- Connects the front castor of a 177 kg cleaning robot to its chassis, and carries the front pivots of the links that guide the brush deck.
- Datum: the castor's swivel axis, at the top face of its mounting plate.
- Castor plate: four M6 holes, 32 mm ahead and behind, 29 mm to each side.
- Chassis underside: 97.6 mm above. M6 threads 27 mm ahead and 46 mm behind, 73 mm to each side.
- Link pivots: two 8 mm pins across, 61 mm behind, 26 and 66 mm above. The links with their bushes take 87 mm of width between the pins' supports.
- A drain pipe's clip wants an M4 thread on the left, 25 mm behind and 26 mm above; the pipe's elbow allows nothing beyond 55 mm from the centre there.
- The castor carries 80 kg; a sill may push back with as much.
- Wet floor spray. 1,500 a year; no welding.

Without welding, one folded sheet has to bridge the gap from chassis to castor. A top-hat section does it: the floor takes the castor, the two feet take the chassis screws, and the upright sides hold the link pins.

The sides stand 88 mm apart inside, so the links and their bushes have 1 mm of play. Outside they measure 97.5 mm, which keeps clear of the drain elbow.

Steel of 4.76 mm is ample. Half of the 785 N acts 15 mm from each side, 5.9 N m on the 109 mm that the screw holes leave, which gives 14 MPa. A sill's push at axle height, 160 mm below the chassis, pulls each M6 screw of one pair with 785 × 160 / 73 / 2 = 860 N.

The blank is laser cut and folded. The 8.2 mm pin holes are drilled in line afterwards, since bending would shift them. The clip's M4 thread is tapped straight into the side, and powder coating keeps the spray off.

The model, in FreeCAD:

```python
"""Castor bracket. Carries the castor and the front pivots of the deck links.

Drawn where it sits in the robot: x points to the rear, y to the right, and z up from the floor. The brief's datum lies at (-211, 0, 100).
"""

import FreeCAD as App
import Part
from FreeCAD import Vector

DECK_Z = 204  # top of the chassis, underside of the tank body
HEAVY = 6.35
PLATE = 4.76
MEDIUM = 3.04
LIGHT = 1.52
BEND_R = {HEAVY: 8, PLATE: 6, MEDIUM: 4, LIGHT: 2}
CLEAR = {3: 3.4, 4: 4.5, 5: 5.5, 6: 6.6, 8: 9}
PIN_HOLE = 8.2
UNDER_Z = DECK_Z - HEAVY
HARNESS_HOLES = [(-125, -125), (-125, 125), (-228, 0), (-226, 110), (-114, -76)]
CASTOR_X = -211
CASTOR_H = 100
CASTOR_SCREWS = [(CASTOR_X - 32, 29), (CASTOR_X + 32, 29)]
HAT_X, HAT_IN, HAT_FOOT, HAT_SCREWS = (-258, -136), 44, 87, [(-238, 73), (-165, 73)]  # castor bracket
LINK_X = -150
LINK_Z = (126, 166)
DOCK_RUN_Z = 155
DOCK_LINK = 74
ELBOW_STOP = 16
ELBOW_LEG = 40
DOCK_DROP = HARNESS_HOLES[-1]
DOCK_OUTLET = (DOCK_DROP[0] - DOCK_LINK - 2 * ELBOW_STOP, DOCK_DROP[1])
X, Y, Z = Vector(1, 0, 0), Vector(0, 1, 0), Vector(0, 0, 1)
SIDES = (-1, 1)


def both(points):
    """The points and their mirror images across the centre plane."""
    return [(p[0], s * p[1], *p[2:]) for s in SIDES for p in points]


def rod(point, way, d, length):
    return Part.makeCylinder(d / 2, length, Vector(*point), way)


def holes(shape, points, way, d, depth):
    return shape.cut([rod(p, way, d, depth) for p in points])


def level(points, z):
    return [(p[0], p[1], z) for p in points]


def folded(x, path, thick, length):
    """A bent sheet, extruded rearward from x: the path in y and z follows one face, and the metal lies to its left."""
    path = [Vector(x, *p) for p in path]
    lefts = [X.cross(b - a).normalize() for a, b in zip(path, path[1:])]
    steps = [lefts[0], *((m + n) * (1 / (1 + m.dot(n))) for m, n in zip(lefts, lefts[1:])), lefts[-1]]
    other = [p + step * thick for p, step in zip(path, steps)]
    section = Part.Face(Part.makePolygon(path + other[::-1] + path[:1]))
    sheet = section.extrude(X * length)

    inner, outer = [], []
    for k in range(1, len(path) - 1):
        left_turn = lefts[k - 1].cross(lefts[k]).x > 0
        inner.append(other[k] if left_turn else path[k])
        outer.append(path[k] if left_turn else other[k])
    for corners, radius in ((inner, BEND_R[thick]), (outer, BEND_R[thick] + thick)):
        middles = [p + X * (length / 2) for p in corners]
        edges = [e for e in sheet.Edges if any((e.CenterOfMass - m).Length < 0.001 for m in middles)]
        sheet = sheet.makeFillet(radius, edges)
    return sheet


def hat(half_in, floor, top, foot, thick):
    """The path of a top-hat section that hangs under the height top."""
    out = half_in + thick
    return [(-foot, top - thick), (-out, top - thick), (-out, floor), (out, floor), (out, top - thick), (foot, top - thick)]


def pin_holes(shape, spots, d, half):
    return holes(shape, [(x, -half, z) for x, z in spots], Y, d, 2 * half)


OUTLET_CLIP = (DOCK_OUTLET[0] + 34, -HAT_IN - PLATE, DOCK_RUN_Z - ELBOW_LEG + 11)

bracket = folded(HAT_X[0], hat(HAT_IN, CASTOR_H, UNDER_Z, HAT_FOOT, PLATE), PLATE, HAT_X[1] - HAT_X[0])
bracket = holes(bracket, level(both(CASTOR_SCREWS), CASTOR_H), Z, CLEAR[6], PLATE)
bracket = holes(bracket, level(both(HAT_SCREWS), UNDER_Z), -Z, CLEAR[6], PLATE)
bracket = pin_holes(bracket, [(LINK_X, z) for z in LINK_Z], PIN_HOLE, HAT_IN + PLATE)
bracket = holes(bracket, [OUTLET_CLIP], Y, 4, PLATE)

result = bracket
Part.show(result)
```
